We need a housing half for an air branch that rides on a patient's wrist. Two halves close round the branch; they hold no pressure, but keep sideways tugs on the hoses off its barbs.

Datum: centre of the joint plane, x toward the fingers. The branch is a 7 mm round tube along y at x 4, from y -19 to 19, with a 1.4 mm plug flange beyond the -y end. Its barbs reach x -14 on one side and x 15 on the other. One 6 mm hose leaves toward -x at y 0. Five 6 mm tubes leave toward +x at y 0, ±7.5 and ±15. The hose can be pulled sideways with 20 N.

The closed housing should stay within 45 x 60 x 16 mm and must not catch on a sleeve. Yearly quantity: 40,000 halves.

Every hose lies in the joint plane and the layout mirrors about y 0, so one shape serves for both halves. Turned over about x, the peg at y 16 meets the hole at y -16. One injection mould then makes all 40,000, in ABS, and the halves are glued.

A half is 36 x 52 mm and 6.5 mm high, with 1.5 mm walls. That encloses the barbs with 1.5 mm to spare at the tube end. The two outer edges along x are rounded to 5.5 mm and the end edges to 2.2 mm, so a sleeve slides over.

Half-round notches of 6.1 mm let the hoses out with 0.05 mm play all round. A sideways pull thus lands on the wall and not on a barb. The tubes' pitch leaves 1.4 mm between notches.

Two ribs under the roof end in 7.1 mm saddles at y ±18.4 and trap the branch near its ends.

The part in build123d (millimetres):

```python
"""Manifold shell."""

from build123d import *

UP, DOWN = (Align.CENTER, Align.CENTER, Align.MIN), (Align.CENTER, Align.CENTER, Align.MAX)
ALONG_X, ALONG_Y = (0, 90, 0), (-90, 0, 0)
FINGERS = {"index": ("index", 101), "middle": ("long", 78), "ring": ("long", 55), "little": ("little", 33)}  # only the names count here: with the thumb, one for each of the five tubes
JOINTS = {"thumb": ["knuckle", "tip"], **{finger: ["knuckle", "middle", "tip"] for finger in FINGERS}}
HOSE_D = 6
MANIFOLD_L, MANIFOLD_W, MANIFOLD_T, MANIFOLD_WALL = 36, 52, 13, 1.5
GALLERY_X = 4
GALLERY_L = 38
GALLERY_D = 7
OUTLET_PITCH = 7.5
PEG_X, PEG_Y = -9, 16
DRAFT = 0.7


def outlets():
    return {digit: OUTLET_PITCH * (2 - k) for k, digit in enumerate(JOINTS)}


def manifold_half(inset):
    with BuildPart() as half:
        with BuildSketch():
            Rectangle(MANIFOLD_L - 2 * inset, MANIFOLD_W - 2 * inset)
        extrude(amount=MANIFOLD_T / 2 - inset, taper=2)
        fillet(half.edges().group_by(Axis.Z)[-1].filter_by(Axis.X), 5.5 - inset)
        fillet([e for e in half.edges() if e.center().Z > 0.1 and abs(e.center().X) > MANIFOLD_L / 3], 2.2 - inset)
    return half.part


def hose_notches():
    with BuildPart() as notches, Locations((-MANIFOLD_L / 2, 0), *[(MANIFOLD_L / 2, y) for y in outlets().values()]):
        Cylinder(HOSE_D / 2 + 0.05, 6, rotation=ALONG_X)
    return notches.part


roof = MANIFOLD_T / 2 - MANIFOLD_WALL
with BuildPart() as shell:
    add(manifold_half(0))
    add(manifold_half(MANIFOLD_WALL), mode=Mode.SUBTRACT)
    with BuildSketch(Plane.XY.offset(roof).reverse()):
        with Locations((GALLERY_X, 0)), GridLocations(0, GALLERY_L - 1.2, 1, 2):
            Rectangle(GALLERY_D + 2.6, 1.1)  # saddles for the branch
        with Locations((PEG_X, 0)), GridLocations(0, 2 * PEG_Y, 1, 2):
            Circle(2)
    extrude(amount=roof, taper=DRAFT)
    with Locations((GALLERY_X, 0, 0)):
        Cylinder(GALLERY_D / 2 + 0.05, GALLERY_L + 1, rotation=ALONG_Y, mode=Mode.SUBTRACT)
    with Locations((PEG_X, PEG_Y)):
        Cone(0.75, 0.9, 2.5, align=DOWN)
    with Locations((PEG_X, -PEG_Y)):
        Cylinder(1, 3, align=UP, mode=Mode.SUBTRACT)
    add(hose_notches(), mode=Mode.SUBTRACT)

result = shell.part
```
